A ground rod of 7.96 mm slides through this guide each time a suction cup lands on a steel sheet, at up to 500 mm/s and with little or no grease. The guide must also rock in its plate. Datum: the plate's mid-plane on the rod's axis.

- Plate: 11 mm thick, hole 12.5 mm, with a recess 20 wide and 1.9 deep on each face for a 13 x 3 O-ring that centres the guide.
- Rocking: 5 degrees each way, then a firm stop on the plate.
- Below the plate, a 21 mm sleeve with an M12 x 1 thread screws on. A web in it, 17 mm below the datum, stops the guide's end.
- Above, an 18 mm washer on the rod lands on the guide as the upper stop, 21.5 mm above the datum.
- Side load: 100 N on the rod, up to 113 mm below the datum.
- Three per product, 900 a year.

Phosphor bronze, because the rod runs nearly dry. The bore is 8 mm, for 0.04 mm of play, and uses the whole 38.5 mm between the web and the washer. That length matters: 100 N at 113 mm presses on the nose with 100 × 134 / 38.5 = 350 N, and a shorter bush would raise it.

A ball crown of 12.45 mm sits in the plate's hole, so the bush can rock about its centre. Beside it the stem is 10.7 mm, which clears the hole's edges. The M12 x 1 thread still passes through the hole from above.

The 21 mm collar has a conical underside of 5.5 degrees, its rim 1 mm clear of the plate. It presses the O-ring, and lands flat as the stop. Flats 17 mm across take a spanner, and a 13 mm neck carries the washer.

It is turned, with nose, thread, crown, cone and bore in one chucking, so the rod runs through the crown's centre.

The part in FreeCAD (millimetres):

```python
"""Guide bush."""

import math
import FreeCAD as App
import Part
from FreeCAD import Vector

EDGE = 0.5  # edge breaks and lead-ins
ROD_D = 8
GUIDE_HOLE = 12.5
ROCK_STOP = 5.5
GUIDE_D, GUIDE_AF, GUIDE_FACE, GUIDE_BREAK = 21, 17, 6.5, 0.1  # the rims of collar and sleeve stand 1 clear of the plate
COLLAR_H, COLLAR_FLAT, NECK_D, NECK_H = 6.5, 4.5, 13, 8.5
BUSH_TOP = GUIDE_FACE + COLLAR_H + NECK_H
STEM_D, CROWN_D = 10.7, GUIDE_HOLE - 0.05  # the crown is a ball that runs in the carrier's hole
GUIDE_THREAD = 12
BUSH_END = 17
NOSE_L = 3


def turned(points):
    """Revolves a half section (r, z) about Z."""
    half = Part.makePolygon([Vector(x, 0, z) for x, z in points + points[:1]])
    return Part.Face(half).revolve(Vector(0, 0, 0), Vector(0, 0, 1), 360)


def spanner_flats(shape, af, top, depth):
    for x in (af / 2, -af / 2 - 10):
        shape = shape.cut(Part.makeBox(10, af * 2, depth, Vector(x, -af, top - depth)))
    return shape


def rocker_face(r):
    """How far the conical face of collar or sleeve stands from the guide's centre, at that radius."""
    return GUIDE_FACE - (GUIDE_D / 2 - r) * math.tan(math.radians(ROCK_STOP))


r, stem, t, collar, nose = GUIDE_D / 2, STEM_D / 2, GUIDE_THREAD / 2, GUIDE_FACE + COLLAR_H, NOSE_L - BUSH_END
flank, neck = t - stem, -rocker_face(t)
bush = turned([(0, -BUSH_END), (stem - GUIDE_BREAK, -BUSH_END), (stem, GUIDE_BREAK - BUSH_END), (stem, nose), (t, nose + flank), (t, neck - flank), (stem, neck),
               (stem, rocker_face(stem)), (r, GUIDE_FACE), (r, collar - EDGE), (r - EDGE, collar),
               (NECK_D / 2, collar), (NECK_D / 2, BUSH_TOP - EDGE), (NECK_D / 2 - EDGE, BUSH_TOP), (0, BUSH_TOP)])
bush = bush.fuse(Part.makeSphere(CROWN_D / 2)).removeSplitter()
bush = bush.cut(Part.makeCylinder(ROD_D / 2, BUSH_END + BUSH_TOP + 2, Vector(0, 0, -BUSH_END - 1)))
rims = [e for e in bush.Edges if isinstance(e.Curve, Part.Circle) and abs(e.Curve.Radius - ROD_D / 2) < 0.01]
bush = bush.makeChamfer(0.3, rims)
bush = spanner_flats(bush, GUIDE_AF, collar, COLLAR_FLAT)

result = bush
Part.show(result)
```
